- Job: closes a shallow wiring duct inside a robot's gear housing, so that the head's wires can't rise into the gears.
- Datum: the point where the wires enter, on the duct's open face; x backward, z up, in mm.
- The duct is 6 wide with walls of 3. It runs from (0, 0) by a rounded knee at (16, 30) to its exit at (102, 30). At each end the wall widens to a disc of 16. Beside the exit, at about (98, 23), a notch 3 wide through the lower wall lets a sensor's lead in under the lid.
- The duct's body offers three landings of radius 4, at (26, 38), (68, 38) and (113, 30). Each has a clearance hole for an M3 screw, whose thread is in the housing behind.
- A fixed plate lies 1.0 above the open face wherever z is below 24, save at its openings. One of them, a bore of 19, is right over the wires' entry: in it the end of a wheel's axle turns, 2.0 above the open face.
- Load: only the spring of the wires. Grease and some damp.
- 30 a year.

The gap to the fixed plate decides the thickness. A 0.8 mm sheet leaves 0.2 mm under the plate, and with the plate's help is ample to hold a few thin wires down. The entry end has no screw: the nearest is 46 mm away, and 1 N would lift a free strip of that length, 12 mm wide, by about 0.9 mm. The plate round the bore stops the lid after 0.2 mm, and so keeps it off the axle's end, which turns 1.2 mm above it. I laser-cut it flat from 6061 aluminium, so it needs neither a tool nor a bend.

The outline follows the outer edge of the duct's walls, with a full disc over each end. The walls keep the wires from slipping out sideways, and nothing overhangs toward the gears. The one gap in the walls is the notch for the sensor's lead, beside the exit, where the wires turn down into their hole. Three ears carry the M3 clearance holes. All three stand at z = 30 or higher, above the edge of the fixed plate, so ordinary button heads have room there. Under the plate they would not fit, and countersinks would cut right through so thin a sheet.

The part in build123d (millimetres):

```python
"""Duct lid, drawn flat.

X is the brief's x less 100, so the wires enter at (-100, 0); Y is the brief's z.
Z points into the duct, whose open face is at Z = 0.8.
"""

import functools
import math
from build123d import *

WHEELBASE = 200
AXLE_Y = WHEELBASE / 2
BRIDGE_EAR = 4
DUCT_W = 6
DUCT_WALL = 3
DUCT_BEND = 12
DUCT_LID_T = 0.8
DUCT_KNEE = (-84, 30)
LOOM_HOLE = (2, 30)
LOOM_BUSH_D = 10
DUCT_SCREWS = [(-74, 38), (-32, 38), (13, 30)]
HEAD_AXIS = (-AXLE_Y, 0)
G18 = 9.73  # ISO 228 G1/8
SOCKET_THREAD = 16
VALVE_THREAD = 10
THREADS = {2: (0.4, 1.6, 2.4), 2.5: (0.45, 2.05, 2.9), 3: (0.5, 2.5, 3.4), 4: (0.7, 3.3, 4.5), 5: (0.8, 4.2, 5.5), 6: (1, 5, 6.6),
           G18: (0.907, 8.8, 10), VALVE_THREAD: (1, 9, 11), SOCKET_THREAD: (1.5, 14.5, 17)}
HANG = (Align.CENTER, Align.CENTER, Align.MAX)


def on_z(z, out, spots):
    return [Location(Plane((x, y, z), x_dir=(1, 0, 0), z_dir=(0, 0, out))) for x, y in spots]


def drill(places, d, depth):
    with Locations(*places):
        Cylinder(d / 2, depth, align=HANG, mode=Mode.SUBTRACT)


def clear(places, d, depth):
    drill(places, THREADS[d][2], depth)


def discs(spots, radius):
    return [Pos(*spot) * Face(Wire.make_circle(radius)) for spot in spots]


def band(points, width, radius):
    """A round-ended strip along a line with rounded corners."""
    with BuildSketch() as strip:
        with BuildLine():
            FilletPolyline(*points, radius=radius)
            offset(amount=width / 2)
        make_face()
    return strip.sketch


def upright(sketch, z0, z1, mode=Mode.ADD):
    """Extrudes a sketch in (X, Y) from z0 to z1."""
    extrude(Pos(0, 0, z0) * sketch, amount=abs(z1 - z0), dir=(0, 0, math.copysign(1, z1 - z0)), mode=mode)


def duct(more=0):
    return band([HEAD_AXIS, DUCT_KNEE, LOOM_HOLE], DUCT_W + 2 * more, DUCT_BEND)


@functools.cache
def duct_outline():
    ends = discs([HEAD_AXIS, LOOM_HOLE], LOOM_BUSH_D / 2 + DUCT_WALL)
    return duct(DUCT_WALL) + [*ends, *discs(DUCT_SCREWS, BRIDGE_EAR)]


with BuildPart() as lid:
    upright(duct_outline(), 0, DUCT_LID_T)
    clear(on_z(DUCT_LID_T, 1, DUCT_SCREWS), 3, DUCT_LID_T)

result = lid.part
```
